The front of a folded hood on a tracked carrier is closed by this flat part, welded in along its sides and top; 200 a year. It leans back 15 degrees, and sizes are taken up its slope from the middle of the hood's lower edge. Outside, the hood is about 411 mm wide at the foot and 194 mm high, with bevelled upper corners, and its skin is 2 mm thick. Two lamps, each 86 × 30 mm with a 22 mm threaded neck, sit 126 mm to either side and 168 mm up. Behind it a folded sill, 300 mm wide, is welded on and reaches from 15 to 109 mm up; the sill's foot carries the shut hood on rubber rests. Branches and tall grass push against it.

The nose takes the knocks and ties the hood's thin sides together, so I make it 3 mm thick, in DC01 that welds cleanly to the skin. It is flat, so laser cutting finishes it.

Its outline follows the inside of the hood with 0.3 mm of play at the sides, but only about 0.1 mm at the bevels and 0.06 mm at the top, where the leaning plate meets the 2 mm skin aslant. Its upper corners are rounded to match the hood's folds. It still goes in without filing, because the hood is open at the foot: if the top comes out tight, the plate sits a little lower. The gap is small enough to weld.

The lamp necks pass through 22.5 mm holes, and the plate stays whole round them, so the lamps sit flat. Between them, 182 mm up, is a slot of 140 × 6 mm.

The foot has a tapered recess, about 265 mm wide at the bottom and 110 mm at its top, which lies 90 mm up. The sill closes it from behind, all but the strip below the sill's foot. It laps the plate by at least 28 mm at each side and 19 mm above, which leaves room for the welds that carry the hood's weight to the rests.

CAD program (CadQuery, mm):

```python
"""Hood nose. It is built in its own plane: y runs up the nose."""

import math
import cadquery as cq

NECK_HOLE = 22.5
SKIN_T, SKIN_R, HOOD_Z = 2, 12, 585
HOOD_FRONT, HOOD_REAR = (100, 213, 772, 32), (695, 305, 893, 55)  # y, half width, top, shoulder
NOSE_Y, NOSE_LEAN, NOSE_SKIN = 50, 15, 3
LAMP = (126, 168)  # to each side, and up the nose
NOSE_SLOT = (182, 140, 6)
NOSE_FACET = [(135, 0), (55, 90)]  # the recess in the nose: half its width, and how far up
SIDES = (1, -1)  # left, right


def hood_section(y):
    """Half width, height and shoulder at y, which here runs rearward along the carrier: all three grow evenly from the hood's front to its rear."""
    k = (y - HOOD_FRONT[0]) / (HOOD_REAR[0] - HOOD_FRONT[0])
    return [a + (b - a) * k for a, b in zip(HOOD_FRONT[1:], HOOD_REAR[1:])]


def hood_corners(y):
    half, top, shoulder = hood_section(y)
    left = [(half, HOOD_Z), (half, top - shoulder), (half - shoulder, top)]
    return left + [(-x, z) for x, z in reversed(left)]


def crossing(plane, start, end):
    """Where the line through two points meets the plane, in the plane's own x and y."""
    along = end - start
    t = (plane.origin - start).dot(plane.zDir) / along.dot(plane.zDir)
    return plane.toLocalCoords(start + along * t).toTuple()[:2]


lean = math.radians(NOSE_LEAN)
NOSE = cq.Plane((0, NOSE_Y, HOOD_Z), (1, 0, 0), (0, -math.cos(lean), math.sin(lean)))
NOSE_IN = 1.5  # the nose stands this far inside the hood's front edge

face = cq.Workplane(NOSE).workplane(offset=-NOSE_IN).plane
folds = [(cq.Vector(a, 0, b), cq.Vector(c, 100, d)) for (a, b), (c, d) in zip(hood_corners(0), hood_corners(100))]
corners = [crossing(face, *fold) for fold in folds]

facet = (
    cq.Workplane("XY")
    .polyline([*NOSE_FACET, *[(-x, y) for x, y in reversed(NOSE_FACET)]])
    .close()
    .extrude(-NOSE_SKIN)
    .edges("|Z")
    .edges(">Y")
    .fillet(12)
)

result = (
    cq.Workplane("XY")
    .polyline(corners)
    .close()
    .offset2D(-SKIN_T - 0.3, "intersection")
    .extrude(-NOSE_SKIN)
    .edges("|Z")
    .edges("not <Y")
    .fillet(SKIN_R + 1 - SKIN_T - 0.3)
    .cut(facet)
    .pushPoints([(s * LAMP[0], LAMP[1]) for s in SIDES])
    .circle(NECK_HOLE / 2)
    .cutBlind(-NOSE_SKIN)
    .pushPoints([(0, NOSE_SLOT[0])])
    .slot2D(*NOSE_SLOT[1:])
    .cutBlind(-NOSE_SKIN)
)
```
